The housing is the middle of a servo motor's frame: it holds the stator and sheds its heat. Datum: centre of the front joint face; depths run rearward, angles anticlockwise from the right, seen from the front.

- Length between joints: 247 mm.
- Stator: 178.245 to 178.37 mm across, 220 mm long from depth 10; a nose 4.8 wide and 0.6 high at 285°.
- End spigots: 180 g6, 9.5 mm long in front, 16.5 behind, each with an O-ring 3.5 to 6.5 mm from its joint.
- M6 screws on radius 98: eight in front, 25° either side of each axis, 20 mm deep; four behind at 58, 122, 238 and 302°, 16 deep.
- A 3 mm dowel per end, radius 93.5, 270°.
- Keep 12 mm clear round the mounting bolts' lines, radius 107.5, at the four diagonals; sides within 98 mm of the axis.
- Rating label 70 x 32 mm on one side.
- Torque 280 N m; frame -20 to 115 °C, hotter in overload.
- 5,000 a year.

The section is the same from end to end, so it is extruded, sawn and bored. The bolts' room becomes a groove along each corner. Its root, rounded to a radius of 17 mm, stays 12 mm off the bolts' lines and leaves 6.4 mm of wall over the stator there; the middle of each side has about 8 mm.

The stator is shrunk into a 178 H7 seat. The tightest pair differs by 0.37 / 178, or 145 MPa on average if the ring alone gave way. The stator's steel yoke, some 8 mm thick, takes about 30% of it, which leaves the ring 100 MPa. But the hoop force is the same all round, and the wall averages about 11 mm, so the 6.4 mm under the grooves bears 11 / 6.4 times as much: about 170 MPa, and 210 MPa at -20 °C, where aluminium has shrunk more than steel. 6061-T6 yields at 240 MPa, so it bears the tightest pairs. Roots of 9 mm radius would leave only 3.85 mm of wall, and 325 MPa in the cold. The frame's sections in front and behind carry the grooves on, so their designers are asked for the same 17 mm roots where they meet the housing; else a step of 2.6 mm shows at each joint. The loosest pair lets go near 120 °C, so a broached keyway, 5 x 0.8 mm, takes the nose and with it the full torque.

The stator spreads the housing's ends. Their seats are therefore bored at 179.9 and 179.94 mm, and take the spigots once it is in. A lead-in at each mouth eases the O-ring past the edge. Threads are 23 mm deep, as aluminium needs long engagement. A sunk strip, 74 mm wide, takes the label.

CAD program (CadQuery, mm):

```python
"""Housing."""

import math
import cadquery as cq

SEAM = 0.4  # chamfer where two sections meet
BODY_HALF, CROWN = 97.1, 430
GROOVE_EDGE, GROOVE_APEX, GROOVE_ROOT, EDGE_R = 61.5, 63.6, 17, 1.5  # the wide root leaves 6.4 of wall over the stator, and 12 clear round the bolts' lines
STRIP_W, STRIP_DEPTH = 74, 0.5  # sunk strip on the left and right
BORE, SPIGOT_L, REAR_SPIGOT_L = 180, 9.5, 16.5  # seats in the housing's ends, and the spigots that centre the sections
FRONT_SPREAD, REAR_SPREAD = 0.1, 0.06  # the stator spreads the housing's ends by this much, so their seats are bored so much smaller
DOWEL_R = 93.5
DOWEL_SLIP_D = 3.2
DOWEL_HOLE_L = 5
HOUSING_L = 247
TIE_R = 98
TIE_ANGLE = 25
TAP_DRILL = {3: 2.5, 4: 3.3, 5: 4.2, 6: 5, 8: 6.8, 12: 10.2}
TIE_ANGLES = [side + way * TIE_ANGLE for side in range(0, 360, 90) for way in (-1, 1)]
HOUSING_THREAD_L, HOUSING_DRILL_L = 23, 27
REAR_SCREW_ANGLES = [58, 122, 238, 302]
STATOR_D = 178
STATOR_LEAD_IN = 0.7
KEY_ANGLE = 285
KEYWAY_W, KEYWAY_DEPTH = 5, 0.8  # in the housing; its floor stays under the O-rings' seats


def polar(r, angle):
    return r * math.cos(math.radians(angle)), r * math.sin(math.radians(angle))


def ring_of(r, angles, z=0):
    return [(*polar(r, angle), z) for angle in angles]


def turned(corners):
    """A body of revolution about z, from (radius, z) corners."""
    return cq.Workplane("XZ").polyline(corners).close().revolve(360, (0, 0, 0), (0, 1, 0))


def tapped(d, thread_l, drill_l):
    """The room of a blind tapped hole that goes down from z = 0."""
    core = TAP_DRILL[d] / 2
    return turned([(0, 0), (d / 2, 0), (d / 2, -thread_l), (core, -thread_l), (core, -drill_l), (0, -drill_l - core * math.tan(math.radians(20)))])


def body_section(z, grow=0.0):
    """The outline of the body at z, offset outward by grow."""
    half, crown, apex = BODY_HALF + grow, CROWN + grow, GROOVE_APEX + grow
    edge, strip = GROOVE_EDGE + grow, STRIP_W / 2 - grow
    middle = (edge + strip) / 2

    def height(across, depth=0.0):
        """How far out a crowned side lies, at a distance from its middle."""
        return half - crown + math.sqrt((crown - depth) ** 2 - across**2)

    section = cq.Workplane("XY", origin=(0, 0, z)).moveTo(height(edge), -edge)
    for way in (1, -1):
        section = (
            section
            # side with the sunk strip
            .threePointArc((way * height(middle), -way * middle), (way * height(strip), -way * strip))
            .lineTo(way * height(strip, STRIP_DEPTH), -way * strip)
            .threePointArc((way * (half - STRIP_DEPTH), 0), (way * height(strip, STRIP_DEPTH), way * strip))
            .lineTo(way * height(strip), way * strip)
            .threePointArc((way * height(middle), way * middle), (way * height(edge), way * edge))
            # groove, plain side, groove
            .lineTo(way * apex, way * apex)
            .lineTo(way * edge, way * height(edge))
            .threePointArc((0, way * half), (-way * edge, way * height(edge)))
            .lineTo(-way * apex, way * apex)
            .lineTo(-way * height(edge), way * edge)
        )
    face = cq.Face.makeFromWires(section.close().val())
    face = face.fillet2D(GROOVE_ROOT - grow, sorted(face.Vertices(), key=lambda v: v.Center().Length)[:4])
    face = face.fillet2D(EDGE_R + grow, sorted(face.Vertices(), key=lambda v: v.Center().Length)[-8:])
    return face.outerWire()


def mouth_corners(bore, face_z, way):
    """A 20 degree lead-in that lets an O-ring into a bore."""
    return [(bore / 2 + 0.7, face_z), (bore / 2, face_z + 2 * way)]


def housing_end_corners(face_z, way, spigot_l, spread):
    """A spigot's seat, and the lead-in from it to the stator's seat"""
    seat = BORE - spread
    return [*mouth_corners(seat, face_z, way), (seat / 2, face_z + way * spigot_l), (STATOR_D / 2, face_z + way * (spigot_l + STATOR_LEAD_IN))]


front, rear = housing_end_corners(0, -1, SPIGOT_L, FRONT_SPREAD), housing_end_corners(-HOUSING_L, 1, REAR_SPIGOT_L, REAR_SPREAD)
sections = [body_section(0, -SEAM), body_section(-SEAM), body_section(SEAM - HOUSING_L), body_section(-HOUSING_L, -SEAM)]
housing = cq.Workplane(obj=cq.Solid.makeLoft(sections, True))
housing = housing.cut(turned([(0, 0), *front, *rear[::-1], (0, -HOUSING_L)]))

keyway = (
    cq.Workplane("XY")
    .center(STATOR_D / 2, 0)
    .rect(2 * KEYWAY_DEPTH, KEYWAY_W)
    .extrude(-HOUSING_L)
    .rotate((0, 0, 0), (0, 0, 1), KEY_ANGLE)
)
housing = housing.cut(keyway)

screw_hole = tapped(6, HOUSING_THREAD_L, HOUSING_DRILL_L)
for at in ring_of(TIE_R, TIE_ANGLES):
    housing = housing.cut(screw_hole.translate(at))
rear_screw_hole = screw_hole.rotate((0, 0, 0), (1, 0, 0), 180)
for at in ring_of(TIE_R, REAR_SCREW_ANGLES, -HOUSING_L):
    housing = housing.cut(rear_screw_hole.translate(at))

for y, z, way in [(FRONT_SPREAD / 2 - DOWEL_R, 0, -1), (REAR_SPREAD / 2 - DOWEL_R, -HOUSING_L, 1)]:
    housing = housing.cut(cq.Workplane("XY", origin=(0, y, z)).circle(DOWEL_SLIP_D / 2).extrude(way * DOWEL_HOLE_L))

result = housing
```
